On the left flank of a robot's sensor tower, a hood must keep rain out of a loudspeaker's holes and still let the sound out. From the tower's front foot, x rearward and z up in mm, the upright wall is flat from x = 73 to 237 and then bends, with a 4 mm outer radius, into the tower's back at x = 241, the holes fill a 42 mm circle at (184, 95), and the heads of two M4 screws stand out by 2.2 mm at (159, 70) and (209, 120). Tapping screws of 3.5 x 9.5 mm come from inside through the 2 mm wall at (142, 25), (142, 170) and (222, 190), the back cover's edge overlaps the wall from about z = 228 upward near the rear, the tower's roof rises 14 degrees rearward, and the yearly need is 100.

Rain comes from above and from the side, so the hood is closed on those faces and open below, where the sound leaves and any water drains.

It stands out 35 mm. All its closed sides taper: at the wall it is 120 mm long, at its outer face 96 mm. Its rear edge at the wall is at x = 237, where the flat ends. At x = 241, level with the tower's back, the rear side would stand over the tower's bend and leave a gap of 0.3 mm at its inner edge and 4 mm at its outer one. The back cover would shut this gap from behind, but rain could still run into it from above, at the hood's top, and seep in. The top slopes at 14° like the roof, which sheds water forward, and ends at z = 228, below the back cover's edge.

Such a tapered shape with a round front corner doesn't fold well, and 100 a year don't repay a mould. I print it from PA12 powder with a 2.5 mm outer face and at least 2.1 mm in the slanting sides and their round corner, then fill and paint it.

Three 9 mm bosses run from the wall to the outer face and also stiffen it. Their 2.8 mm pilot holes are 10 mm deep. The screws have 7.5 mm left after the wall, so they never bottom, and no head shows outside.

The model, in build123d:

```python
"""Left hood. Keeps the rain off the loudspeaker; open below.
x and z run from the tower's front foot; y = 0 is the wall's outer face, and the hood stands out toward -y."""

import math
from build123d import *

RAKE = 14  # the tower's roof and the hood's top rise to the rear
RISE = math.tan(math.radians(RAKE))
SLANT = 1 / math.cos(math.radians(RAKE))
X, Y, Z = Vector(1, 0, 0), Vector(0, 1, 0), Vector(0, 0, 1)
HOOD_DEPTH, PRINT_WALL = 35, 2.5
HOOD_ROOT, HOOD_FACE = (117, 237, 0, 228, 18), (136, 232, 0, 208, 14)  # front, rear, foot at the front, top at the rear, radius; the root ends where the wall's flat does
HOOD_SCREWS = [(142, 25), (142, 170), (222, 190)]
ON = (Align.CENTER, Align.CENTER, Align.MIN)
UNDER = (Align.CENTER, Align.CENTER, Align.MAX)


def at(point, way=Z, across=None):
    """A place at point whose z looks along way."""
    way = Vector(way).normalized()
    return Plane(point, x_dir=across or (Y if abs(way.X) > 0.5 else X - way * way.X), z_dir=way).location


def drill(diameter, depth, places):
    """Holes that enter at places and run down their z."""
    with Locations(*places):
        Cylinder(diameter / 2, depth, align=UNDER, mode=Mode.SUBTRACT)


def boss(diameter, height, places):
    with Locations(*places):
        Cylinder(diameter / 2, height, align=ON)


def outline(corners, plane=Plane.XY):
    """The face within corners (x, y) or (x, y, radius)."""
    with BuildSketch(plane) as sketch:
        Polygon(*[corner[:2] for corner in corners], align=None)
        for x, y, radius in (corner for corner in corners if len(corner) > 2):
            fillet(sketch.vertices().sort_by_distance((x, y))[0], radius)
    return sketch.sketch.face()


def raked(row, y, wall=0.0, foot=None):
    """The hood's outline at y: upright ends, raked top, round front corner."""
    front, rear, low, top, radius = row
    front, rear, top = front + wall, rear - wall, top - wall * (SLANT + RISE)
    under = [(front, low + wall * (SLANT + RISE)), (rear, low + wall * SLANT + (rear - row[0]) * RISE)] if foot is None else [(front, foot), (rear, foot)]
    return outline([*under, (rear, top), (front, top - (rear - front) * RISE, radius - wall)], Plane.XZ.offset(-y))


def between(root, face, share):
    return [a + (b - a) * share for a, b in zip(root, face)]


def screw_bosses(points, side, height):
    boss(9, height, [at((x, 0, z), Y * side) for x, z in points])
    drill(2.8, 10, [at((x, 0, z), -Y * side) for x, z in points])


side = -1

room = HOOD_DEPTH - PRINT_WALL
with BuildPart() as hood:
    loft([raked(HOOD_ROOT, 0, foot=0), raked(HOOD_FACE, side * HOOD_DEPTH, foot=0)], ruled=True)
    loft([raked(between(HOOD_ROOT, HOOD_FACE, y / HOOD_DEPTH), side * y, PRINT_WALL, foot=-1) for y in (-1, room)], ruled=True, mode=Mode.SUBTRACT)
    screw_bosses(HOOD_SCREWS, side, room + 1)

result = hood.part
```
